This is the rear half of an air gripper's motor case, and its mount on the machine. Datum: mounting face z 0, fingers toward +z, ports toward -Y. Machine: Ø12 bore, 1.8 deep, and three M3 screws on a 29 circle from 90°, 6 deep. Case body: starts at z 9.5 with a Ø23 recess 2.5 deep and a 23×1 O-ring, 0.7 deep, round its mouth; three M2.5 screws on the same circle from 30°, heads Ø4.5×2.5 below the mounting face. Chamber: Ø21.5, corner R1.5, rear wall z 6.3; behind it a 20° seal cone from Ø9.72 to Ø9.1, a 7×1.2 shaft O-ring, an 8.9×0.3 back-up ring and a 9×3 bearing down to z 0.8. Stopper pegs on radius 7.5, 1.55 deep: Ø3.36 at ±55°, Ø2.36 at ±105° from -Y. M3 ports at ±25° feed either side of -Y. 0.6 MPa, 0–60 °C; 2,000 yearly.

The mount, the bearing and the chamber share one axis, which makes this a turned part: 6061-T6 bar, with chamber, spigot and bearing seat cut in one chucking, then milled, tapped and hard anodised.

The spigot is Ø22.97 once anodised, and seats on its end at z 12. The flange stops at z 9.4, 0.1 short of the body. If the flange seated first, a slit would open in the chamber wall under the moving lip. The O-ring closes the seam with 20% of squeeze.

The boss is turned to Ø11.96, because anodising adds about 0.025. It also thickens the floor behind the bearing to 1.8 mm. Three pockets, 5.5 wide, 3 deep and open to the rim, sink the screw heads.

The bearing seat is plugged in the bath, so that it stays Ø8.99. Anodised, it would close to Ø8.965, which is 0.035 tight where N6 allows 0.016, and pinch the bearing. The spigot is turned to Ø22.945, so that it ends at Ø22.97; turned to Ø22.97, it would grow to Ø22.995 and keep only 0.005 of play in the Ø23 recess. The body is anodised too: turned to Ø23, its recess would close to Ø22.975 and again leave only 0.005 of play, so its designer is asked to turn it to Ø23.025, to end at Ø23.

Each port has a spot face of Ø7 and a 1.2 mm duct, which passes under the chamber's rear wall and turns up through it at radius 7.5.

The part in FreeCAD (millimetres):

```python
"""Cover. Rear half of the motor case, with the ports and the rear mounting face."""

from math import cos, radians, sin, tan
import FreeCAD as App
import Part
from FreeCAD import Vector

PITCH = {1.6: 0.35, 2.5: 0.45, 3: 0.5}  # ISO metric coarse
DRILL_POINT = 140
EDGE = 0.2  # broken edge
LEAD = 0.3  # lead-in chamfer
PILOT_PLAY = 0.03  # comes off each spigot
ANODISING = 0.025  # grows on the spigot's diameter, so it is turned off first
SCREW_HOLE = 2.9
MOUNT_D = 3  # rear mounting threads
MOUNT_DEPTH = 6
CASE_D, COVER_H = 34, 9.5
BOSS_D, BOSS_H = 12, 1.5  # h9 centring boss
BOSS_PLAY = 0.04  # turned to 11.96, and 11.985 once anodised
BOLT_CIRCLE = 29
CASE_SCREW_ANGLES = (30, 150, 270)
REAR_MOUNT_ANGLES = (90, 210, 330)
NOTCH_W, NOTCH_DEPTH = 5.5, 3
PORT_SIDE, PORT_SPREAD = 270, 25
CLOSE_PORT, OPEN_PORT = PORT_SIDE + PORT_SPREAD, PORT_SIDE - PORT_SPREAD
PORT_D, PORT_Z = 3, 5  # M3 x 0.5 air ports
PORT_DEPTH = 4.5
SPOT_D, SPOT_DEPTH = 7, 0.6
DUCT_D, DUCT_R = 1.2, 7.5  # air ducts into the chamber's rear wall
DUCT_OVERRUN = 0.8
CHAMBER_D = 21.5
CHAMBER_CORNER = 1.5
CHAMBER_Z = 6.3  # its rear wall
MOUTH_EASE = 0.04  # lead-in of each half's mouth: a third of the lips' squeeze, so that they fill it
SPIGOT_D, SPIGOT_H = 23, 2.5  # the body's recess
JOINT_GAP = 0.1  # open seam: the cover's spigot is so much longer than the recess, so its end alone seats and no slit passes the lips
SEAL_BORE, COLLAR_LAP, GLAND_W = 9.1, 0.7, 1.5
SEAL_LEAD, SEAL_ANGLE = 0.85, 20  # this cone leads the O-ring in, and is the seat of the rotor's collar
SEAL_SLOPE = tan(radians(SEAL_ANGLE))
SEAL_MOUTH = SEAL_BORE + 2 * SEAL_LEAD * SEAL_SLOPE
BACKUP_T = 0.3
BEARING_D = 9
BEARING_W = 3
BEARING_PRESS = 0.01  # its seat is N6, and plugged in the anodising bath
RELIEF_D, RELIEF_DEPTH = 7, 0.5  # clears the inner ring
SEAL_DEPTH = COLLAR_LAP + GLAND_W + BACKUP_T
SEAT_DEPTH = SEAL_DEPTH + BEARING_W
WING_R = 7.5
PEG_SPREADS = (55, 105)
PEG_HOLES = (3.5, 2.5)
PEG_DEPTH = 1.8
PEG_SEATS = [(hole, (PORT_SIDE - spread, PORT_SIDE + spread)) for hole, spread in zip(PEG_HOLES, PEG_SPREADS)]
X, Z = Vector(1, 0, 0), Vector(0, 0, 1)


def polar(radius, angle):
    return radius * cos(radians(angle)), radius * sin(radians(angle))


def radial(angle, distance, z):
    """A placement that looks outward at this angle round the shaft, with its x level."""
    return App.Placement(Vector(*polar(distance, angle), z), App.Rotation(Z, angle + 90) * App.Rotation(X, 90))


def point_length(diameter):
    return diameter / 2 / tan(radians(DRILL_POINT / 2))


def tap_drill(size, depth):
    """Diameter and full depth of the drilled hole under a blind thread."""
    return size - PITCH[size], depth + 2 * PITCH[size]


def mouth(size):
    """Diameter of the chamfer on a thread."""
    return size + 0.6 * PITCH[size]


def section(points, radius):
    """Half section in the XZ plane through (radius, z) points, with the first corner, a square one, rounded."""
    corner, before, after = [Vector(r, 0, z) for r, z in (points[0], points[-1], points[1])]
    back = (before - corner).normalize() * radius
    ahead = (after - corner).normalize() * radius
    start, end = corner + back, corner + ahead
    middle = corner + (back + ahead) * (1 - cos(radians(45)))
    lines = Part.makePolygon([end] + [Vector(r, 0, z) for r, z in points[1:]] + [start])
    arc = Part.Arc(start, middle, end).toShape()
    return Part.Face(Part.Wire(lines.Edges + [arc]))


def drilled_hole(place, *steps, mouth_d=0):
    """A hole down from the placement: (diameter, depth) steps, a 90 degree mouth and the drill's point."""
    first, (last, depth) = steps[0][0], steps[-1]
    points = [(0, 0), (mouth_d / 2, 0)] if mouth_d else [(0, 0)]
    z = (first - mouth_d) / 2 if mouth_d else 0
    for diameter, to in steps:
        points += [(diameter / 2, z), (diameter / 2, -to)]
        z = -to
    points.append((0, -depth - point_length(last)))
    outline = Part.Face(Part.makePolygon([Vector(r, 0, h) for r, h in points + points[:1]]))
    return outline.revolve(Vector(0, 0, 0), Z, 360).transformed(place.toMatrix())


def tapped_hole(place, size, depth):
    return drilled_hole(place, (size, depth), tap_drill(size, depth), mouth_d=mouth(size))


def chamber_wall(floor, way):
    """Section from the chamber's corner in to the bottom of the bearing seat; way points into the metal."""
    seat = (BEARING_D - BEARING_PRESS) / 2
    steps = [(CHAMBER_D / 2, 0), (SEAL_MOUTH / 2, 0), (SEAL_BORE / 2, SEAL_LEAD), (SEAL_BORE / 2, SEAL_DEPTH - EDGE),
             (seat, SEAL_DEPTH), (seat, SEAT_DEPTH), (RELIEF_D / 2, SEAT_DEPTH)]
    return [(r, floor + way * depth) for r, depth in steps]


def peg_seats(floor):
    """Chamfered holes for the stopper's pegs, begun clear of the chamber's round corner."""
    holes = []
    for hole, angles in PEG_SEATS:
        for a in angles:
            place = App.Placement(Vector(*polar(WING_R, a), floor + EDGE), App.Rotation())
            holes.append(drilled_hole(place, (hole, EDGE + PEG_DEPTH), mouth_d=hole + 4 * EDGE))
    return holes


def cover_outside():
    r, boss = CASE_D / 2, (BOSS_D - BOSS_PLAY) / 2
    return [(0, -BOSS_H), (boss - LEAD, -BOSS_H), (boss, LEAD - BOSS_H), (boss, 0), (r - LEAD, 0), (r, LEAD)]


def cover_front():
    r, spigot, flange, top = CASE_D / 2, (SPIGOT_D - PILOT_PLAY - ANODISING) / 2, COVER_H - JOINT_GAP, COVER_H + SPIGOT_H
    return [(r, flange - EDGE), (r - EDGE, flange), (spigot, flange), (spigot, top - EDGE), (spigot - EDGE, top)]


def chamber_mouth(joint, way):
    """Section from the seated face of the case joint into the bore; way points along the bore."""
    return [(CHAMBER_D / 2 + MOUTH_EASE, joint), (CHAMBER_D / 2, joint + way * LEAD)]


wall = chamber_wall(CHAMBER_Z, -1)
bottom = CHAMBER_Z - SEAT_DEPTH - RELIEF_DEPTH
spot = CASE_D / 2 - SPOT_DEPTH
inside = wall + [(RELIEF_D / 2, bottom), (0, bottom)]
outside = cover_outside() + cover_front() + chamber_mouth(COVER_H + SPIGOT_H, -1)
cover = section(inside + outside, CHAMBER_CORNER).revolve(Vector(0, 0, 0), Z, 360)
cuts = []

# Screw pockets, open to the rim
half = NOTCH_W / 2
notch_end = Part.Arc(Vector(0, half, 0), Vector(-half, 0, 0), Vector(0, -half, 0)).toShape()
notch_sides = Part.makePolygon([Vector(0, -half, 0), Vector(NOTCH_W, -half, 0), Vector(NOTCH_W, half, 0), Vector(0, half, 0)])
notch = Part.Face(Part.Wire([notch_end] + notch_sides.Edges)).extrude(Vector(0, 0, NOTCH_DEPTH))
for a in CASE_SCREW_ANGLES:
    x, y = polar(BOLT_CIRCLE / 2, a)
    cuts.append(notch.transformed(App.Placement(Vector(x, y, 0), App.Rotation(Z, a)).toMatrix()))
    cuts.append(Part.makeCylinder(SCREW_HOLE / 2, COVER_H + 2, Vector(x, y, -1)))

# Rear mounting threads
for a in REAR_MOUNT_ANGLES:
    place = App.Placement(Vector(*polar(BOLT_CIRCLE / 2, a), 0), App.Rotation(X, 180))
    cuts.append(tapped_hole(place, MOUNT_D, MOUNT_DEPTH))

# Ports, each with a duct to one side of the stopper
for a in (CLOSE_PORT, OPEN_PORT):
    place = radial(a, spot, PORT_Z)
    cuts.append(Part.makeCylinder(SPOT_D / 2, 2 * SPOT_DEPTH).transformed(place.toMatrix()))
    cuts.append(tapped_hole(place, PORT_D, PORT_DEPTH))
    cuts.append(drilled_hole(place, (DUCT_D, spot - DUCT_R + DUCT_OVERRUN)))
    place = App.Placement(Vector(*polar(DUCT_R, a), CHAMBER_Z), App.Rotation())
    cuts.append(drilled_hole(place, (DUCT_D, CHAMBER_Z - PORT_Z + EDGE)))

# Seats of the stopper's pegs
cuts += peg_seats(CHAMBER_Z)

for tool in cuts:
    cover = cover.cut(tool)

result = cover
Part.show(result)
```
